Where a cross beam meets its end plate in a gantry frame, the corner below the beam needs stiffening against sway. Take that corner as the datum. The beam's underside is 101.6 mm wide with edges rounded by 12, and it runs away level. The end plate is 180 wide and goes 418 down. M16 screws with 24 mm heads sit in the plate 98 and 378 below the corner, 55 and 150 in from the beam's outer side, and a socket must reach them. Sway brings a moment of up to 1.7 kN m on the corner, either way. The frame stands indoors and is painted; 96 corners a year are built.

A flat triangle in the corner does the job, laser-cut from 9.53 mm S355 and welded along both legs. It takes up little width, so it can stand near the beam's outer side and leave the screws free.

Each leg ends 310 from the corner. Suppose that a strip only 50 wide, along the sloping edge, carried the whole moment. Its middle passes 0.2 m from the corner, so it would take 1.7 kN m / 0.2 m = 8.5 kN, and the stress would be 18 MPa. Strength therefore doesn't set the thickness; 9.53 gives room for a fillet weld on each side.

The inner corner is taken off by 15 at 45 degrees. The fillet weld between the beam's underside and the end plate, with legs of about 6, lies just there, and would hold a square corner about 3 off both faces. The cut passes the weld with 6 to spare, so the gusset seats on both legs.

Both tips end in a blunt edge of 10, because a sharp point would melt away in the weld. The cut edges are broken by 0.3, which helps the paint to hold on them.

The part in FreeCAD (millimetres):

```python
"""End gusset. The corner below the beam is the origin; x runs along the beam and y down the end plate."""

import FreeCAD as App
import Part
from FreeCAD import Vector

T10 = 9.53
EDGE_BREAK = 0.3  # on both rims of every cut face
CORNER_CUT = 15  # clears the weld between the beam and its end plate
GUSSETS = {"Wide": (385, 405), "Narrow": (225, 405), "Medium": (290, 370), "End": (310, 310)}


def gusset(kind):
    run, drop = GUSSETS[kind]
    points = [(CORNER_CUT, 0), (run, 0), (run, 10), (10, drop), (0, drop), (0, CORNER_CUT)]
    corners = [Vector(x, y, 0) for x, y in points]
    plate = Part.Face(Part.makePolygon(corners + corners[:1]))
    return plate.extrude(Vector(0, 0, T10))


blank = gusset("End")
rims = [e for e in blank.Edges if abs(e.CenterOfMass.z - T10 / 2) > 0.001]

result = blank.makeChamfer(EDGE_BREAK, rims)
Part.show(result)
```
